- Carries the cargo release of a heavy-lift drone below its frame.
- Datum: the middle of the post's top end, against the underside of a cross beam that is 50 mm wide fore and aft.
- Two gusset plates lie against the beam's front and rear faces, 50 mm apart, and reach down over the post. M6 bolts run fore and aft through plates and post, 15 and 85 mm below the datum.
- The release's shoulder sits 240 mm below the datum. Its spigot, 52 mm long, is cut to fit inside the post, and M6 bolts cross it sideways 12 and 40 mm above the shoulder.
- The load acts 326 mm below the datum: 1,230 N, up to 30 degrees from vertical in any direction.
- Outdoors. 50 a year.

A swinging load pulls 615 N sideways. Over the full 326 mm that is 200 N m, in any direction, so the post must be a closed section.

I take 6061-T6 box, 30 × 50 × 1.5 mm, with its 50 mm side fore and aft so that it fills the space between the gussets. The plain section sees 66 MPa fore and aft and 88 MPa sideways; the vertical pull adds about 5 MPa.

The gusset bolts would crush a 1.5 mm wall. Each therefore has a 14.5 mm hole in the near wall, which lets in a sleeve that bears on the far wall, where the hole is only 6.6 mm. At the lower of these the bending is 615 N × 0.241 m = 148 N m, and the weakened section sees 70 MPa.

The release's bolts need no sleeves, because its spigot fills the tube there. The post is sawn to 240 mm and drilled in a jig.

CAD program (build123d, mm):

```python
"""Hanger post. 50 kg swung 30 degrees at 2.5 g bends it with 200 N m.

The datum, the middle of the post's top end, lies at z = 605; x runs sideways, y fore and aft, z up.
"""

from build123d import *

X = Vector(1, 0, 0)
Y = Vector(0, 1, 0)
CLEAR = {3: 3.4, 4: 4.5, 5: 5.5, 6: 6.6, 8: 9}
RAIL_H = 40
RAIL_Z = 655
RAIL_UNDER = RAIL_Z - RAIL_H / 2
BAR = 30
BAR_WALL = 1.5
CRUSH = {5: (10, 2, 10.2), 8: (14, 2.5, 14.5)}  # sleeves round the bolts that cross a tube: outside, wall, the near wall's hole
RELEASE_Z = 365
RELEASE_BOLTS = (12, 40)
POST_W, POST_BOLTS_Z = 50, (590, 520)  # beam and post are boxes, this wide fore and aft


def on(point, out):
    """A place on a face: its z points out of the face."""
    return Plane(origin=point, z_dir=out).location


def hole(d, depth, *places):
    with Locations(*places):
        Cylinder(d / 2, depth, align=(Align.CENTER, Align.CENTER, Align.MAX), mode=Mode.SUBTRACT)


def outline(points, plane=Plane.XY):
    """A polygon; a third number rounds that corner."""
    with BuildSketch() as sketch:
        with BuildLine():
            Polyline(*[p[:2] for p in points], close=True)
        make_face()
        for x, y, r in (p for p in points if len(p) > 2):
            fillet(sketch.vertices().sort_by_distance((x, y, 0))[0], r)
    face = sketch.sketch.face()
    return plane * (face if face.normal_at().Z > 0 else -face)


def rounded(w, h, r, plane=Plane.XY, at=(0, 0)):
    return outline([(at[0] + a * w / 2, at[1] + b * h / 2, r) for a, b in ((1, 1), (-1, 1), (-1, -1), (1, -1))], plane)


def level(z):
    return Plane.XY.offset(z)


def square_tube(w, h, wall, plane, length, corner=3):
    extrude(rounded(w, h, corner, plane), length)
    extrude(rounded(w - 2 * wall, h - 2 * wall, max(corner - wall, 0.5), plane), length, mode=Mode.SUBTRACT)


def sleeved(size, across, wall, *places):
    """A bolt's way across a tube: the near wall lets a crush sleeve through, which bears on the far one."""
    hole(CLEAR[size], across, *places)
    hole(CRUSH[5 if size < 6 else 8][2], wall, *places)


POST_BOLTS = [(6, POST_W, [on((0, POST_W / 2, z), Y) for z in POST_BOLTS_Z])]

with BuildPart() as part:
    square_tube(BAR, POST_W, BAR_WALL, level(RELEASE_Z), RAIL_UNDER - BAR - RELEASE_Z)
    for size, across, places in POST_BOLTS:
        sleeved(size, across, BAR_WALL, *places)
    hole(CLEAR[6], BAR, *[on((BAR / 2, 0, RELEASE_Z + z), X) for z in RELEASE_BOLTS])

result = part.part
```
